At each side of a filling machine's welded frame, one member ties the front leg to the rear leg and carries a post of the bridge. The legs are 40 mm square steel tubes, 410 mm apart inside. We build 200 machines a year, with two of these in each.

Measure from the member's middle, rearward positive. The post's centre is at 145 mm. Its foot has four M8 threads, at 110 and 180 mm and 8.5 mm either side of the centre line. A 12 mm plate and a 1.5 mm sheet lie between foot and member, each with a 30 mm hole in line with the post's centre, which leaves room for a grommet's 29 mm lip. Cables climb from the cabinet into the post through a 25 mm hole in its foot. A 40 mm cross tube is welded on at −105 mm.

The post brings up to about 250 N down, and 55 N m fore and aft when someone leans on the machine. Its screws can be reached only from below.

Legs and cross tube are 40 mm steel, so this is 40 × 40 × 2 mm S235 tube too, sawn to 410 mm and welded in.

The post's four screws pass 9 mm holes in the top wall. Below each is a 13.5 mm hole that lets the head in, so the screw clamps the top wall and does not crush the tube. A 25 mm hole runs through both walls at 145 mm for the cables and takes a grommet at each face.

The cable hole and the screw holes leave the weakest sections, each with a modulus of about 1,670 mm³. The post's moment puts at most 55 × 350 / 410 = 47 N m on one side, and its load adds 250 × 0.35 × 0.06 / 0.41 = 13 N m, so the stress is about 36 MPa.

All holes are symmetrical about the centre line, so one piece serves left and right. They are drilled in a jig on the welded frame, before powder coating, so that both posts stand where the plate's holes are.

The model, in build123d:

```python
"""Upper side rail."""

from build123d import *

UP = (0, 0, 1)
DOWN = (0, 0, -1)
CLEARANCE = {3: 3.4, 4: 4.5, 5: 5.5, 6: 6.6, 8: 9, 10: 11, 12: 13.5}
DEPTH = 490
TUBE, TUBE_WALL, TUBE_R = 40, 2, 4
SIDE_SPAN = DEPTH - 2 * TUBE
POST_Y = 390
POST_BOLTS = [(x, y) for x in (-8.5, 8.5) for y in (-35, 35)]
POST_WAY = 25


def seats(points, way):
    """Places on a face; each has its z along the way out of the face."""
    return [Plane(point, z_dir=way).location for point in points]


def level(pairs, z):
    """Points of a hole pattern on a level face."""
    return [(x, y, z) for x, y in pairs]


def drill(points, way, d, depth):
    with Locations(*seats(points, way)):
        Hole(d / 2, depth)


def clear(points, way, m, depth):
    drill(points, way, CLEARANCE[m], depth)


def tube_section(w, h, wall, r):
    with BuildSketch() as section:
        RectangleRounded(w, h, r)
        RectangleRounded(w - 2 * wall, h - 2 * wall, r - wall, mode=Mode.SUBTRACT)
    return section.sketch


def frame_rail(length):
    with BuildPart() as rail:
        extrude(Plane.YZ * tube_section(TUBE, TUBE, TUBE_WALL, TUBE_R), amount=length / 2, both=True)
    return rail.part


post = POST_Y - DEPTH / 2
bolts = [(post + y, x) for x, y in POST_BOLTS]
with BuildPart() as rail:
    add(frame_rail(SIDE_SPAN))
    clear(level(bolts, TUBE / 2), UP, 8, TUBE_WALL)
    drill(level(bolts, -TUBE / 2), DOWN, 13.5, TUBE_WALL)  # lets the screw's head in
    drill([(post, 0, TUBE / 2)], UP, POST_WAY, TUBE)

result = rail.part
```
